- Job: the lower half of the outer casing of an insulated one-gallon jug. It stands on the ground and carries the filled liner.
- Datum: the jug's axis, with z = 0 at the ground.
- Inside, two stacked insulating pads, 209.6 mm across and 20 mm high together, lie on the floor and must be centred. Their underside is at about z = 3.6.
- Above them, packing 214.6 mm across reaches up to z = 43.6, and packing 213 mm across goes on past the joint.
- At z = 92 the upper casing's flange rests on this piece. Its rim is folded under this piece's edge at assembly; the inside of the fold is at radius 112.4, and the fold reaches in to radius 109.6.
- Loads: 38 N of drink on the floor when standing; 200 N up at the joint in a hard lift.
- It stands on wet grass, sand and uneven tables, and must not rock.
- 100,000 a year.

The shell has to stand steadily, hold the packing and offer an edge to fold over. At this volume a drawn cup suits it: 0.61 mm DC01 steel, drawn in two stages, trimmed and painted.

The wall is 216 mm across outside, which leaves 0.1 mm a side round the widest packing. A flat flange at z = 92 runs out to radius 112.1, just inside the fold.

The floor is raised 3 mm within radius 87, so the jug stands on a narrow ring about 194 mm across. Treated as a flat plate, the floor sags under 38 N by 0.3 mm if its edge is held rigidly and 1.4 mm if the edge can tilt. Either way it stays off the ground. The 10 mm heel radius suits the draw, and its inside curve centres the lower pad.

The part in CadQuery (millimetres):

```python
"""Lower shell."""

import math

import cadquery as cq

sheet = 0.61  # stock thickness of every drawn piece
draw_radius = 1.5  # usual small corner of a drawn piece
body_r, heel_radius = 108, 10
seam_z = 92
seam_r = 113
hem_radius = 0.9
recess_r, recess_depth, stand_r, recess_radius = 87, 3, 94, 8  # recessed base
flange_r = seam_r - hem_radius
lower_line = [(flange_r, seam_z - sheet, 0), (body_r, seam_z - sheet, draw_radius), (body_r, 0, heel_radius),
              (stand_r, 0, recess_radius), (recess_r, recess_depth, recess_radius), (0, recess_depth, 0)]

# inner face of the sheet, with concentric corners
miter = sheet * math.tan(math.atan2(recess_depth, stand_r - recess_r) / 2)
inner_line = [
    (flange_r, seam_z, 0),
    (body_r - sheet, seam_z, draw_radius + sheet),
    (body_r - sheet, sheet, heel_radius - sheet),
    (stand_r + miter, sheet, recess_radius - sheet),
    (recess_r + miter, recess_depth + sheet, recess_radius + sheet),
    (0, recess_depth + sheet, 0),
]

corners = lower_line + inner_line[::-1]
points = [(x, z) for x, z, _ in corners]

profile = cq.Sketch().polygon(points + points[:1])
for x, z, radius in corners:
    if radius:
        profile = profile.reset().vertices(cq.selectors.NearestToPointSelector((x, z, 0))).fillet(radius)

result = cq.Workplane("XZ").placeSketch(profile.reset()).revolve(360, (0, 0, 0), (0, 1, 0))
```
